- Job: one half of the cross that joins two servo joints at right angles, in the hip and ankle of a small walking robot.
- Datum: this joint's shaft axis, at the middle of the servo.
- Servo side: a driven horn and a free-turning idler, with outer faces 25.55 mm to each side. Each has four screw holes on a 14 mm circle, at 45 degrees to the leg.
- Other half: a 1.5 mm web lying across this one, with four 2.3 mm holes on a 14 mm circle and two 2.55 mm holes 15 mm apart, in line with this shaft. The two must be square within 0.25 degrees.
- Room: at the ankle, fixed walls rise 10.5 mm above the axis, from 10.5 to 29.5 mm beside it. The yoke rolls 30 degrees towards them. Each millimetre of reach lengthens the leg.
- Torque: 0.56 N m rated, 1.67 N m at stall, through the horn only.
- 8,000 a year, indoors.

Torque enters through one cheek only, so the web twists between cheek and cross. In 5052-H32, 22 mm wide and 1.5 mm thick, stall gives 3 x 1,670 / (22 x 1.5²) = 101 MPa of shear. That is just under yield, about 110 MPa; rated torque gives 34.

The web's back lies 24 mm from the axis. At 30 degrees its inner corner is 22.5 cos 30 - 11 sin 30 = 14.0 mm up, 3.5 mm above the walls. A reach of 20 mm would graze them.

At 8,000 a year the yoke is stamped and bent, and the press can also form what squares the cross. Two half-sheared pegs, 2.5 mm across and 0.8 mm high, enter the other web's holes. Their 0.05 mm of play over 15 mm allows 0.19 degrees. Four M2 threads, tapped in the flat 1.5 mm web, take the screws.

Collars 0.6 mm high would deepen the threads to 2.1 mm, about five turns instead of under four, but they can't be pressed: each, 3.5 mm across, would hold 0.785 x (3.5² - 1.6²) x 0.6 = 4.6 mm³ of metal, while its 1.6 mm tapping hole frees at most 0.785 x 1.6² x 1.5 = 3.0. The flat web holds without them: at stall each screw is pulled with 1,670 / (2 x 9.9) = 84 N; with only half its cylinder counted, the thread yields at 0.5 x 3.14 x 2 x 1.5 x 110 = 518 N, so no loose nuts are needed inside.

CAD program (CadQuery, mm):

```python
"""Long yoke. Two half-sheared pegs square a short yoke across its web, and four tapped holes take the screws."""

import cadquery as cq

LONG_REACH = 24
SHEET = 1.5
M2 = 2
M2_CLEAR = 2.3
SERVO_SPAN = 51.1
HORN_Z = SERVO_SPAN / 2
CHEEK_Z = HORN_Z + SHEET
HORN_PCD = 14
LINK_W = 22
EYE_D = 6
PEG_PCD = 15
PEG_HOLE = 2
CROSS_PEGS = [(-7.5, 0), (7.5, 0)]
CROSS_PEG_D = 2.5
CROSS_PEG_H = 0.8


def yoke(reach):
    half = LINK_W / 2
    outside = (
        cq.Workplane("XY", origin=(0, -reach, 0))
        .box(LINK_W, reach + half, 2 * CHEEK_Z, centered=(True, False, True))
        .edges("|X and <Y")
        .fillet(2 * SHEET)
    )
    inside = (
        cq.Workplane("XY", origin=(0, SHEET - reach, 0))
        .box(LINK_W, reach + half, 2 * HORN_Z, centered=(True, False, True))
        .edges("|X and <Y")
        .fillet(SHEET)
    )
    rounded = (
        cq.Workplane("XY")
        .moveTo(-half, -reach)
        .lineTo(half, -reach)
        .lineTo(half, 0)
        .threePointArc((0, half), (-half, 0))
        .close()
        .extrude(CHEEK_Z, both=True)
    )
    # The holes round a joint's axis: for the horn's screws, its middle screw and the pegs of a cap
    cheek = cq.Workplane("XY", origin=(0, 0, CHEEK_Z))
    return (
        outside.cut(inside)
        .intersect(rounded)
        .copyWorkplane(cheek)
        .polarArray(HORN_PCD / 2, 45, 360, 4)
        .hole(M2_CLEAR)
        .copyWorkplane(cheek)
        .polarArray(PEG_PCD / 2, 0, 360, 4)
        .hole(PEG_HOLE)
        .copyWorkplane(cheek)
        .pushPoints([(0, 0)])
        .hole(EYE_D)
        .copyWorkplane(cq.Workplane("XZ", origin=(0, -reach, 0)))
        .pushPoints([(0, 0)])
        .hole(EYE_D)
    )


LONG_YOKE_PEGS = [(b, a) for a, b in CROSS_PEGS]

web = cq.Workplane("XZ", origin=(0, -LONG_REACH, 0))
pegs = web.pushPoints(LONG_YOKE_PEGS).circle(CROSS_PEG_D / 2).extrude(CROSS_PEG_H)
dents = pegs.translate((0, SHEET, 0))

result = (
    yoke(LONG_REACH)
    .union(pegs)
    .cut(dents)
    .copyWorkplane(web)
    .polarArray(HORN_PCD / 2, 45, 360, 4)
    .hole(M2)  # tapped M2
)
```
